Please design the short upright that joins two horizontal ties at the side of a conveyor support. The ties are 80 mm square tubes with 10 mm outer corner radii, one straight above the other. Their centres are 150 and 395 mm above the floor, so the clear gap is 165 mm. The upright stands 680 mm behind the machine's centre. There is one on each side of the machine. On the right-hand side a 6 mm plate hangs 60 mm down from the underside of the upper tie and runs past the upright; its inner face is 22 mm outward of the tie's centre.

A cross bearer is welded to the side of the upper tie 20 mm from that point. With the conveyor and the push of a lifting table, count on 3 kN straight down. The two ties should also work together when the upper one bends. The joint is permanent, indoors and painted. We need 24 a year.

The load is small, so the joint to the ties sets the shape. I take 40 x 120 mm rectangular tube with a 4 mm wall in S235, sawn square to 165 mm and welded at both ends.

The flat of each tie is 80 − 2 x 10 = 60 mm wide. A 40 mm strut in the middle would leave 10 mm on each side for a fillet weld. On the right-hand side of the machine the plate under the upper tie would cut the outer 10 mm to 22 − 20 = 2 mm, too little for a 4 mm fillet. So there the strut stands 5 mm further in, which leaves 5 mm of flat inside and 7 mm to the plate, and it must be welded before the plate goes on. The model is drawn 5 mm to the left of the ties' centre line and serves both sides of the machine. The left-hand strut thus stands 5 mm further out, where no plate hangs and 5 mm of flat is left for the outer fillet. The 120 mm side lies along the ties and gives a long weld, which resists the ties sliding past each other as they bend.

The section is about 1160 mm², so 3 kN gives 2.6 MPa. Welding shuts the tube, so a 5 mm hole halfway up one narrow face lets the hot air out.

The part in FreeCAD (millimetres):

```python
"""Side strut. The origin is midway between the ties, 272.5 above the floor; x points to the machine's right, and y runs along the ties, to the rear."""

import FreeCAD as App
import Part
from FreeCAD import Vector

Y, Z = Vector(0, 1, 0), Vector(0, 0, 1)
VENT = 5  # lets the air out of a tube that is welded shut
LOW_TIE, TIE_WALL = 80, 4
LOWER_Z, UPPER_Z = 150, 395
ASIDE = -5  # off the ties' centre line; leaves 7 for the fillet beside the plate under the right-hand upper tie


def rounded(wide, high, radius):
    """A rectangle with round corners, centred on the origin."""
    x, y = wide / 2 - radius, high / 2 - radius
    centres = [Vector(x, y, 0), Vector(-x, y, 0), Vector(-x, -y, 0), Vector(x, -y, 0)]
    arcs = [Part.makeCircle(radius, c, Z, 90 * i, 90 * i + 90) for i, c in enumerate(centres)]
    lines = [
        Part.makeLine(a.Vertexes[-1].Point, b.Vertexes[0].Point)
        for a, b in zip(arcs, arcs[1:] + arcs[:1])
    ]
    return Part.Face(Part.Wire(Part.sortEdges(arcs + lines)[0]))


def hollow(wide, high, wall, radius=None):
    """The section of a cold-formed tube."""
    radius = radius or 2.5 * wall
    inside = rounded(wide - 2 * wall, high - 2 * wall, radius - wall)
    return rounded(wide, high, radius).cut(inside).Faces[0]


length = UPPER_Z - LOWER_Z - LOW_TIE
section = hollow(40, 120, TIE_WALL).translated(Vector(ASIDE, 0, -length / 2))
tube = section.extrude(Z * length)
vent = Part.makeCylinder(VENT / 2, TIE_WALL, Vector(ASIDE, 60, 0), -Y)

result = tube.cut(vent)
Part.show(result)
```
